- Soft, plain background behind the figures in a display cabinet, glued to the front of its back panel.
- Panel: 290 wide, 352 high. Heights below are from its lower edge.
- The case covers the panel's margins: the floor's top is at 7.5, the ceiling at 343.5, and the side frames leave about 275 mm of width in view.
- Room between panel and case: 1 mm at sides and foot, none above the ceiling, where the panel is clamped hard under the hangers.
- No load; indoor light and dust.
- 5,000 a year.

Felt hides small flaws in the panel and gives the figures a matt ground. One millimetre fills the room in the recess without forcing the panel out.

The piece is a plain rectangle, 287 × 341.5 mm, cut with a steel-rule die. It starts 1.5 mm above the panel's lower edge and stays 1.5 mm in from each side, so a slightly crooked gluing does not let felt stick out. Its side edges still run almost 6 mm behind the frames, so no raw edge shows there.

The upper edge stops 0.5 mm below the ceiling. If it went higher, felt would lie in the joint that the hangers clamp, and that joint would slacken as the felt packed down.

The model, in CadQuery:

```python
"""Lining. Origin: middle of the felt's front face, 172.25 above the panel's lower edge; y is up, and the face at z = FELT_T is glued to the panel."""

import cadquery as cq

CASE_H = 336
BACK_W = 290
FELT_T = 1
BACK_ROOM = 0.5
BACK_LOW = 8
BACK_HIGH = 9
BACK_H = CASE_H + BACK_LOW + BACK_HIGH - 2 * BACK_ROOM
LINING_EDGE = 1.5  # the felt stays in from the back's edges, and ends under the top board, so that the hangers clamp none
LINING_W, LINING_H = BACK_W - 2 * LINING_EDGE, BACK_H - BACK_HIGH - LINING_EDGE

result = cq.Workplane("XY").box(LINING_W, LINING_H, FELT_T, centered=(True, True, False))
```
